A robot's upper cover has a round hole through which its lamp tower rises. This plate finishes the cover's top round the tower, and holds the cover down. The datum is the tower's axis.

- Tower: 276 mm across. The plate is lowered over it from above, and must not touch it when the tower sways.
- Cover: white painted ABS, 3 mm thick, with a 280 mm hole. Round it lies a seat 3 mm deep, 322 x 382 mm at its floor with 31 mm corners. Its edge leans out at 45°, with a 2 mm round where floor and edge meet.
- Below the cover stand threaded M4 spacers at x = ±135, y = ±145. The cover has 5.5 mm holes over them.
- The top must be flush, so that it can be wiped.
- No load but the clamping of the cover.
- 150 a year.

A flat plate is enough, since the cover already has the shaped seat. I rout it from 3 mm ABS, with its countersinks, and paint it. A laser would melt the edges, and ABS gives off hydrogen cyanide as it burns. The seat is 3 mm deep, so the top comes out flush, and the same plastic grows with the cover as it warms.

The outline is 320 x 380 mm with 30 mm corners. That leaves 1 mm all round at the seat's floor and keeps the edge off the round at the seat's foot, on which it would otherwise ride up: against an edge at 45° that round reaches 2 x tan 22.5° = 0.83 mm in.

The hole is 278 mm, so 1 mm stays free round the tower, half of what the cover's own hole leaves. At the narrowest place, beside the tower, the plate is still 21 mm wide.

Four countersunk M4 screws go through plate and cover into the spacers and hold both. Their heads sink in 9 mm countersinks, 2.25 mm deep, and nothing stands up to catch a cloth.

The model, in build123d:

```python
"""Deck plate."""

from build123d import *

SIDES = (1, -1)
CLEAR = {3: 3.4, 4: 4.5, 5: 5.5, 6: 6.6}  # clearance holes, ISO 273
COUNTERSINK = 9  # for ISO 10642 M4
TRIM_W, TRIM_L, TRIM_R, TRIM_T = 320, 380, 30, 3
TRIM_SCREWS = [(s * 135, t * 145) for s in SIDES for t in SIDES]
TOWER_R = 138

with BuildPart() as plate:
    with BuildSketch():
        RectangleRounded(TRIM_W, TRIM_L, TRIM_R)
        Circle(TOWER_R + 1, mode=Mode.SUBTRACT)
    extrude(amount=TRIM_T)
    with Locations(*[(x, y, TRIM_T) for x, y in TRIM_SCREWS]):
        CounterSinkHole(CLEAR[4] / 2, COUNTERSINK / 2, counter_sink_angle=90)

result = plate.part
```
